This is the rotating top of a drone's outrunner motor; it joins magnet ring, shaft and propeller. Six per aircraft make 600 a year. Heights are from the shaft's upper end.

- Shaft: 12 mm, with an M5 thread in its end. The bearing's top lies 11 mm below the datum and must not be preloaded.
- Magnet ring: 104 mm outside, 100.8 mm bore, its upper edge 9 mm below the datum. It is bonded on.
- Propeller hub: sits 4 mm above the datum, with an 18 mm bore for centring and four M4 screws at (±11, ±10) from above.
- The fixed hub inside reaches 9 mm below the datum, out to 16.5 mm radius, with a 24 mm hole round the shaft. The windings reach 10.5 mm below, between radii of 36 and 46 mm.
- Torque peaks at 10 N m and lift at 194 N, at up to 4,200 rpm.
- The windings need cooling air. Outdoors, wet.

At 4,200 rpm run-out becomes vibration, so shaft bore, magnet seat and propeller spigot are all turned. I use 6061-T6, then hollow it on the mill.

Torque goes from the magnets through the bell straight to the propeller, so the shaft only centres and holds. The bell seats on the shaft's end under an M5 screw, and its boss stops 0.15 mm above the bearing, which stays free of preload.

The roof is 8 mm thick round the axis, where the M4 threads are, and 1.8 mm further out. Twelve vents, 17 mm wide, open above the magnet ring and let warm air out.

They also cut the bonded skirt into twelve lands, about 9 mm wide and 3 mm high. With the lead-in taken off, 10 N m at 50 mm radius puts 0.7 MPa on the bond, which is low for a structural adhesive.

CAD program (build123d, mm):

```python
"""Motor bell. The shaft's upper end, the brief's datum, is at z = 84; +z is up."""

from build123d import *

X, Y, Z = Vector(1, 0, 0), Vector(0, 1, 0), Vector(0, 0, 1)
BOTH = (-1, 1)
ON_FLOOR = (Align.CENTER, Align.CENTER, Align.MIN)
CUT = Mode.SUBTRACT
CLEAR = {3: 3.4, 4: 4.5, 5: 5.5, 6: 6.6}


def rod(start, way, d, length, mode=Mode.ADD):
    with Locations(Plane(start, z_dir=way)):
        Cylinder(d / 2, length, align=ON_FLOOR, mode=mode)


def turned(profile, axis=Axis.Z, mode=Mode.ADD):
    """A closed profile of (radius, place along the axis), revolved."""
    across = Y if axis == Axis.X else X
    with BuildSketch(Plane((0, 0, 0), across, across.cross(axis.direction))) as half:
        Polygon(*profile, align=None)
    revolve(half.sketch, axis, mode=mode)


def grid(x, y):
    return [(a * x, b * y) for a in BOTH for b in BOTH]


def groove(root, a, b, axis=Axis.Z, depth=4):
    turned([(root, a), (root + depth, a), (root + depth, b), (root, b)], axis, CUT)


CASE_Z = (19, 43)
SHAFT_D = 12
BEARING_W = 8
BEARING_Z = (CASE_Z[1] - 1, 65)
BEARING_TOP = BEARING_Z[1] + BEARING_W
BELL_R = 52
YOKE_R = 50.4
YOKE_Z = (46, 75)
BELL_TOP = 88
BELL_SPIGOT = 18
VENTS, VENT_WIDTH, VENT_TOP = 12, 17, 80
SHAFT_Z = (38.5, 84)
HUB_SCREWS = grid(11, 10)
BELL_FOOT, BELL_NOSE = YOKE_Z[1] - 3, BEARING_TOP + 0.15  # the bell seats on the shaft's end, and doesn't preload the bearings
BELL_SKIRT = [(YOKE_R - 0.45, BELL_FOOT), (YOKE_R - 0.05, BELL_FOOT + 0.4), (YOKE_R - 0.05, YOKE_Z[1]), (BELL_R, YOKE_Z[1])]
BELL_CROWN = [(BELL_SPIGOT / 2 - 0.55, BELL_TOP + 2), (BELL_SPIGOT / 2 - 0.05, BELL_TOP + 1.5), (BELL_SPIGOT / 2 - 0.05, BELL_TOP), (44, BELL_TOP),
              (50, BELL_TOP - 2.5), (BELL_R, BELL_TOP - 6)]
BELL_ROOM = [(8, 48.2, VENT_TOP), (20, 48.2, BELL_TOP - 4.5), (20, 44, BELL_TOP - 1.8)]  # rings: from, to, ceiling
SHAFT_R = SHAFT_D / 2 + 0.005  # k5

with BuildPart() as bell:
    turned([(0, BELL_TOP + 2), *BELL_CROWN, *reversed(BELL_SKIRT), (0, BELL_FOOT)])
    for inner, outer, ceiling in BELL_ROOM:
        groove(inner, BELL_FOOT, ceiling, depth=outer - inner)
    rod(Z * BELL_FOOT, Z, BELL_SPIGOT, BELL_NOSE - BELL_FOOT, CUT)
    rod(Z * BELL_FOOT, Z, 2 * SHAFT_R + 0.02, SHAFT_Z[1] - BELL_FOOT, CUT)
    Hole(CLEAR[5] / 2)
    with Locations(Z * BELL_FOOT), PolarLocations(YOKE_R, VENTS, 180 / VENTS):
        Box(10, VENT_WIDTH, VENT_TOP - BELL_FOOT, align=ON_FLOOR, mode=CUT)
    with Locations(HUB_SCREWS):
        Hole(2)

result = bell.part
```
